Rain and spray must be kept off the electronics on top of a drone's centre deck, 8,000 aircraft a year. With the origin at the aircraft's centre on the deck's top face, x right and y forward, the cover encloses a deck opening within x ±82, y 29 to 192, and a computer case of 110 by 80 mm, centred at y = 80 and 42 mm high, with fins up to 48 mm within x ±34, y 48 to 112; carrying handles stand at x ±102 and beyond from y = −92 to 132, and a radar drum begins at y = 295. Tapped M3 holes wait at (±50, −42) and (±102, 170), a 3 mm foam seal must be pressed to 2 mm, and the cover faces sun, pesticide mist and rotor wash and comes off for service.

Sun decides the material: ASA keeps its colour and toughness outdoors without paint. One moulding with 2.5 mm walls covers everything from y = −34 to 286.

The crown is highest, 68 mm, above the computer and falls to both ends. Between the handles the cover is about 198 mm wide, which clears them by about 3 mm a side.

The front runs out past the deck, where no seal can lie. A cross wall at y = 200, just ahead of the opening, therefore closes the dry room. Feet under the four screw lugs reach 2 mm below the rim, so the screws can't crush the seal.

A scoop on each side of the nose is closed, and the seam line on the crown is a groove 0.8 mm deep, so neither lets spray in.

The part in CadQuery (millimetres):

```python
"""Head cover. z = 0 is its rim, 2 mm above the deck's top face."""

import math
import cadquery as cq

WALL = 2.5
PIN_DRAFT = 0.6
COVER_ROWS = [(-44, 64, 34, 8), (-8, 79, 38, 26), (36, 93, 42, 52), (80, 99, 45, 68), (126, 99, 49, 64), (182, 95, 53, 48), (240, 84, 54, 31), (296, 66, 48, 14)]  # y, half base, half crown, height
COVER_Y, COVER_SCREWS = (-34, 286), [(50, -42), (102, 170)]
SCOOP, SCOOP_FLOOR = [(58, 138, 8), (125, 96), (125, 310), (52, 310)], [(90, 20), (315, 3)]  # either side of the nose: plan, and floor in (y, z)
COVER_WALL_Y = 200
COVER_LIFT = 2


def both(points):
    """The points and their mirror images; in order round an outline."""
    return [*points, *[(-p[0], *p[1:]) for p in reversed(points)]]


def outline(plane, points):
    """A closed outline on a workplane through (u, v) or (u, v, corner radius), anticlockwise."""
    for i, (u, v, *r) in enumerate(points):
        before, after = points[i - 1], points[(i + 1) % len(points)]
        corner = cq.Vector(u, v, 0)
        a = (cq.Vector(before[0], before[1], 0) - corner).normalized()
        b = (cq.Vector(after[0], after[1], 0) - corner).normalized()
        half = a.getAngle(b) / 2
        radius = r[0] if r else 0
        start = corner + a * (radius / math.tan(half))
        plane = plane.lineTo(start.x, start.y) if i else plane.moveTo(start.x, start.y)
        if radius:
            middle = corner + (a + b).normalized() * (radius / math.sin(half) - radius)
            end = corner + b * (radius / math.tan(half))
            plane = plane.threePointArc((middle.x, middle.y), (end.x, end.y))
    return plane.close()


def drafted(sketch, top, bottom, draft):
    """The sketch, drawn on XY, extruded from top down to bottom; it narrows on the way."""
    return sketch.extrude(top - bottom, taper=draft).mirror("XY").translate((0, 0, top))


def canopy(inset):
    """The head cover's form, or the room in it: a crown with sloping shoulders that falls to tail and nose, and a scoop on each side of the nose."""
    plan = outline(cq.Workplane("XY"), SCOOP)
    if inset:
        plan = plan.offset2D(inset, "intersection")
    above_floor = (
        cq.Workplane("YZ")
        .polyline([*[(y, z - inset) for y, z in SCOOP_FLOOR], *[(y, 80) for y, _ in SCOOP_FLOOR[::-1]]])
        .close()
        .extrude(140)
    )
    scoop = drafted(plan, 80, 0, 4).intersect(above_floor)

    sections = []
    for before, (y, base, crown, high), after in zip(COVER_ROWS[:1] + COVER_ROWS, COVER_ROWS, COVER_ROWS[1:] + COVER_ROWS[-1:]):
        drop = inset * math.hypot(1, (after[3] - before[3]) / (after[0] - before[0]))
        half = [(base - inset + 1, -12), (base - inset - 0.04 * high, 0.42 * high - 0.6 * drop, 9 - inset), (crown - 0.3 * inset, high - drop, 30 - inset)]
        sections.append(outline(cq.Workplane("XZ", origin=(0, y, 0)), both(half)).val())
    form = cq.Workplane(obj=cq.Solid.makeLoft(sections))

    rear, front = COVER_Y[0] + inset, COVER_Y[1] - inset
    ends = (
        cq.Workplane("YZ")
        .polyline([(rear, -inset), (front, -inset), (front - 50, 90), (rear + 22, 90)])
        .close()
        .extrude(120, both=True)
    )
    return form.intersect(ends).cut(scoop).cut(scoop.mirror("YZ"))


room = canopy(WALL).cut(drafted(cq.Workplane("XY").center(0, COVER_WALL_Y).rect(240, 3), 45, -3, PIN_DRAFT))

# the seam is blind, so that no spray gets in
seam = outline(cq.Workplane("XY", origin=(0, 0, 12)), both([(38, 132, 12), (33, 268, 10)]))
seam = outline(seam, both([(36.5, 133.5, 10.5), (31.5, 266.5, 8.5)]))
marks = seam.extrude(70 - 12).cut(canopy(0.8))

(x, y), (x1, y1) = COVER_SCREWS
rear_ears = cq.Workplane("XY").pushPoints([(x, y + 5), (-x, y + 5)]).rect(16, 24).extrude(WALL).edges("|Z").fillet(5)
side_ears = cq.Workplane("XY").pushPoints([(x1 - 5, y1), (5 - x1, y1)]).rect(24, 16).extrude(WALL).edges("|Z").fillet(5)
feet = drafted(cq.Workplane("XY").pushPoints(both(COVER_SCREWS)).circle(7 / 2), 0, -COVER_LIFT, 2)
screw_holes = drafted(cq.Workplane("XY").pushPoints(both(COVER_SCREWS)).circle(3.6 / 2), WALL, -COVER_LIFT, PIN_DRAFT)

cover = (
    canopy(0)
    .union(rear_ears)
    .union(side_ears)
    .union(feet)
    .cut(screw_holes)
    .cut(room)
    .cut(marks)
)

result = cover
```
